Thumb force and setting torque on a pipette pass from a coloured cap through this part to the volume screw. From the top of the steel washer that it stands on, the screw offers a 4.4 mm hexagon up to 5.6 mm and an M4 stud up to 12.8 mm, where a round nut, 7.4 mm across and 5.5 mm high, clamps it and is driven from above; the cap's rim is 27.3 mm up, and its ten-sided socket is 14.5 mm across flats and 5.6 mm deep, with a groove 0.24 mm deep from 1.4 to 1.8 mm above the rim, and must pull off by hand. Over a 17 mm stroke it runs dry through a fixed 10.6 mm bore, and its lowest 11 mm enter a 10.5 mm cup; it must bear 40 N down with 10 N sideways at 35 mm up, a 0.15 N m twist and ethanol wiping, at 100,000 a year.

This is a sliding stem with a drive at each end, so I mould it in acetal. The stem grows from 9.8 mm at its foot, which enters the cup, to 10.4 mm under the head. That is its draft, and it brings the stem closest to the guide bore when pressed.

The foot is solid for 6.8 mm round a 4.5 mm hexagonal hole. The screw's hexagon ends 1.2 mm below that floor, so the nut clamps the knob and not the hexagon. Above it a 7.6 mm bore lets nut and driver in and leaves a 1.2 mm wall. With 10 N sideways the wall sees 10 x 28 / 64 mm³ = 4.4 MPa at the floor.

The head's ten flats drive the cap. Two ramped barbs, 0.24 mm high and on opposite flats, hold it and still let it pull off. A hollow under the head keeps its skirt about as thin as the stem's wall.

The part in CadQuery (millimetres):

```python
"""Knob."""

from math import cos, pi, radians, tan
import cadquery as cq

DRAFT = 0.6
LEAN = tan(radians(DRAFT))
PLAY = 0.2
VOLUME_MAX = 1000
VOLUME_A_TURN = 50
PITCH = 0.75
BLOW_OUT = 2
STROKE = VOLUME_MAX / VOLUME_A_TURN * PITCH
STOP_Z = 87
STOP_T = 2
CAP_Z = 136
CAP_R = 9.1
FACETS = 10
STEM_D, HEAD_R, SKIRT_R = 10.4, 7.6, 6.3
HEAD_H, HEAD_T, STEM_WALL, KNOB_FLOOR = 5.6, 1.5, 1.1, 6.8
BEAD, BEAD_H, BEAD_LAND, BEAD_RAMP, BARB_W = 0.24, 1.4, 0.4, 0.5, 3
DRIVE_AF = 4.4
WASHER_T = 1.2
EDGE_BREAK = 0.3
CUP_FLOOR = 1.5
CUP_Z = STOP_Z + STOP_T + BLOW_OUT
WASHER_Z = CUP_Z + CUP_FLOOR + STROKE
KNOB_Z = WASHER_Z + WASHER_T


def make_head():
    """The knob's head: ten flats that drive."""
    upper = (
        cq.Workplane("XY", origin=(0, 0, BEAD_H))
        .polygon(FACETS, 2 * HEAD_R)
        .extrude(HEAD_H - BEAD_H, taper=DRAFT)
    )
    return (
        cq.Workplane("XY")
        .polygon(FACETS, 2 * HEAD_R)
        .extrude(BEAD_H)
        .union(upper)
        .faces(">Z")
        .edges()
        .chamfer(EDGE_BREAK)
    )


def make_bead():
    """A ring that stands out of the head's flats, with a ramp on both sides, so that a pinch pulls the cap off."""
    flat, top = HEAD_R * cos(pi / FACETS), BEAD_H + BEAD_LAND
    return (
        cq.Workplane("XZ")
        .polyline([
            (SKIRT_R, BEAD_H - BEAD_RAMP),
            (flat - PLAY / 4, BEAD_H - BEAD_RAMP),
            (flat + BEAD, BEAD_H),
            (flat + BEAD, top),
            (flat - PLAY / 2, top + 2 * BEAD_RAMP),
            (SKIRT_R, top + 2 * BEAD_RAMP),
        ])
        .close()
        .revolve(360, (0, 0, 0), (0, 1, 0))
    )


head = CAP_Z - KNOB_Z
top, foot = head + HEAD_H, STEM_D / 2 - head * LEAN

# Two barbs, on opposite flats, are left of the bead
barbs = make_bead().intersect(
    cq.Workplane("XY")
    .box(2 * CAP_R, BARB_W, HEAD_H, centered=(True, True, False))
    .rotate((0, 0, 0), (0, 0, 1), 180 / FACETS)
)
skirt = cq.Solid.makeCone(SKIRT_R, SKIRT_R - HEAD_H * LEAN, HEAD_H - HEAD_T)
cap_drive = make_head().union(barbs).cut(skirt).translate((0, 0, head))

stem = cq.Workplane("XY").circle(foot).extrude(top, taper=-DRAFT)
bore = (
    cq.Workplane("XY", origin=(0, 0, KNOB_FLOOR))
    .circle(foot - STEM_WALL)
    .extrude(top, taper=-DRAFT)
)
drive = (
    cq.Workplane("XY")
    .polygon(6, (DRIVE_AF + PLAY / 2) / cos(pi / 6))
    .extrude(KNOB_FLOOR)
)

result = cap_drive.union(stem).cut(bore).cut(drive)
```
